The legs of a survey drone lean outward and try to spread on landing; this level tie holds a left and a right leg together. Measured from its middle, each leg's fitting has a 20.25 mm round socket that opens at 186 mm and ends at 221 mm. Two M4 bolts cross each socket, level and square to the axis, at 199 and 213 mm. A clamp 20 mm wide with the same bore may hold a small camera at the middle. A landing pulls the tie with 154 N. It is exposed to rain and stones, and 80 are needed a year.

A pull of 154 N along a straight line needs nothing more than a tube. I take drawn 7075 tube of 20 mm, which slides into both sockets and the camera's clamp, and saw it to 442 mm so that it fills the sockets to their ends.

The wall is 1 mm, and the bolts are the place to check it. Two bolts through two walls each bear on 4 × 4 × 1 = 16 mm², so the pull makes about 10 MPa. Even if one bolt took everything, it would be 19 MPa. The whole tube weighs some 74 g.

The holes are 4.2 mm, close to the bolts so that the legs cannot shift far before they bear. All four are drilled in one jig, because both ends must line up with fittings that are already fixed. The outer hole keeps 5.9 mm of metal to the tube's end. Anodising follows the drilling, so the holes are protected from the rain too.

CAD program (CadQuery, mm):

```python
"""Cross brace, along Z from one end; the middle, from which the sockets and bolts are measured, is at Z = 221."""

import cadquery as cq

GEAR_D = 20
GEAR_WALL = 1
CROSS_BRACE_L = 442
BRACE_BOLTS_IN = (8, 22)
BRACE_BOLT_HOLE = 4.2


def make_ring(outside, bore, length):
    return cq.Workplane("XY").circle(outside / 2).circle(bore / 2).extrude(length)


BRACE_HOLES = [(0, z) for inward in BRACE_BOLTS_IN for z in (inward, CROSS_BRACE_L - inward)]

brace = make_ring(GEAR_D, GEAR_D - 2 * GEAR_WALL, CROSS_BRACE_L).cut(
    cq.Workplane("XZ").pushPoints(BRACE_HOLES).circle(BRACE_BOLT_HOLE / 2).extrude(GEAR_D, both=True)
)

result = brace
```
